All of an outdoor robot's hand controls sit on one removable panel, which closes an opening in the sloping rear of its watertight tub. Datum: the opening's middle; x across, y down the slope.

- The opening is 264 x 34 mm. The slope is 298 mm wide and 69 mm long.
- The panel rests on eight M4 supports at y = ±24, x = ±46 and ±138, except that one at y = 24 stands at x = -31, not -46. It presses on a foam gasket between them.
- It carries five 22 mm controls: emergency stop (head 40 mm across), guarded brake release button, selector switch, charge socket and module socket. Their collars are 30 mm across, and so are their nuts behind.
- It also carries a pressure vent and an antenna, with 12 mm stems and 18 mm collars.
- All are sealed by flat washers. IP67 is wanted.
- Gloved hands must find the stop at once.
- 200 a year.

Seals decide most here: the panel has to be flat and stiff between its screws. I use 3 mm 5052 aluminium, laser cut, tumbled and powder coated. It has no bends.

At 292 x 62 mm it overlaps the opening by 14 mm all round, which gives the gasket and screws their land. The one screw that stands off its pitch means the panel fits only one way round.

All controls lie on the middle line, since their 30 mm nuts need nearly the whole 34 mm height of the opening. The stop sits close to the middle, at x = -8, with 46 mm to its neighbours. That leaves 11 mm between its head and their collars for a gloved hand. The two sockets follow at a pitch of 38 mm at one end, and the vent and antenna stand at the other.

The coat is black, and alone it would leave the red stop without the yellow ground that ISO 13850 asks for. So a self-adhesive yellow ring, 31 mm inside and 56 mm outside, goes round the stop's collar. It is stuck on before the stop is fitted, since the 40 mm head wouldn't pass through it. It shows 8 mm beyond the head and stays clear of the seal, the screws and the neighbours' collars.

Cut-outs are 22.4 and 12.4 mm, and screw holes are 4.5 mm.

The part in build123d (millimetres):

```python
"""Control panel. The controls are fitted to it on the bench, after a yellow ring is stuck round the stop's cut-out."""

from build123d import *

CLEAR = {2: 2.4, 3: 3.4, 4: 4.5, 5: 5.5, 6: 6.6, 8: 9}  # ISO 273 clearance holes
KEYING = 15  # one screw stands off its pitch, so that the panel fits one way only
PANEL = (292, 62, 3)
PANEL_T = 3
PANEL_SCREWS = [(92 * (k - 1.5) + KEYING * ((s, k) == (1, 1)), s * 24) for s in (1, -1) for k in range(4)]
MODULE_X, CHARGE_X, SWITCH_X, STOP_X, RELEASE_X, VENT_X, AERIAL_X = 114, 76, 38, -8, -54, -88, -118  # rear controls
CONTROLS_X, STEMS_X = (RELEASE_X, STOP_X, SWITCH_X, CHARGE_X, MODULE_X), (VENT_X, AERIAL_X)
CONTROL_D, GLAND_D = 22, 12

with BuildPart() as piece:
    with BuildSketch():
        RectangleRounded(*PANEL)
        for spots, d in ((PANEL_SCREWS, CLEAR[4]), ([(x, 0) for x in CONTROLS_X], CONTROL_D + 0.4), ([(x, 0) for x in STEMS_X], GLAND_D + 0.4)):  # IEC 60947-5-1 22 mm cut-outs
            with Locations(*spots):
                Circle(d / 2, mode=Mode.SUBTRACT)
    extrude(amount=PANEL_T)

result = piece.part
```
